Four posts hold a pan-tilt camera's plate above the deck of a rover, inside a square sheet-metal pedestal.

From the deck's top face, the plate's underside is at 69 mm, the same height as the pedestal. The posts stand on a 112 mm square. The pedestal's inner faces are 5 mm from each post's axis.

An M4 x 10 screw comes up through the deck, which is 1.2 mm thick at the front pair and 2.7 mm with a stiffener at the rear pair. Another M4 x 10, countersunk, comes down through the 3 mm plate.

The camera weighs 1.2 kg. Assume that someone leans on it with 100 N, all of it on one post. Outdoor use in dry weather, four posts a year.

With 100 N on one post, strength hardly matters; the screw threads and the pedestal wall set the diameter. I take 8 mm drawn 6061 bar. It leaves 2 mm of metal round an M4 thread and 1 mm of air to the pedestal. At the tapped ends the stress is 100 / 37.7 = 2.65 MPa.

Drawn bar is already true and clean outside, so the lathe only faces it to 69 mm, breaks the edges and drills the ends. The length matters most: it equals the pedestal's height, so the screws pull the plate down without bending it.

Each end is tapped 10 mm deep. The longest engagement is 8.8 mm, at the front pair through the thin deck, so no screw bottoms and all four posts can be alike, either way up.

CAD program (OpenSCAD, mm):

```openscad
// Pedestal post.

$fn = 96;

PEDESTAL_H = 69;
PEDESTAL_D = 8;
EDGE = 0.3;      // lead-in chamfer
TAP_D = 4;
TAP_DEPTH = 10;
PITCH = 0.7;     // M4
eps = 0.01;

// A hole going down from the origin.
module drill(d, depth) {
    translate([0, 0, -depth])
        cylinder(d = d, h = depth + eps);
}

module tap_blind(d, depth) {
    drill(d, depth);
    drill(d - PITCH, depth + 3 * PITCH);
}

// Half section (r, z) of a turned piece. Outer corners get a lead-in chamfer.
module half_section(d, length, edge) {
    r = d / 2;
    polygon([
        [0, 0],
        [r - edge, 0],
        [r, edge],
        [r, length - edge],
        [r - edge, length],
        [0, length]
    ]);
}

difference() {
    rotate_extrude()
        half_section(PEDESTAL_D, PEDESTAL_H, EDGE);

    mirror([0, 0, 1])
        tap_blind(TAP_D, TAP_DEPTH);
    translate([0, 0, PEDESTAL_H])
        tap_blind(TAP_D, TAP_DEPTH);
}
```
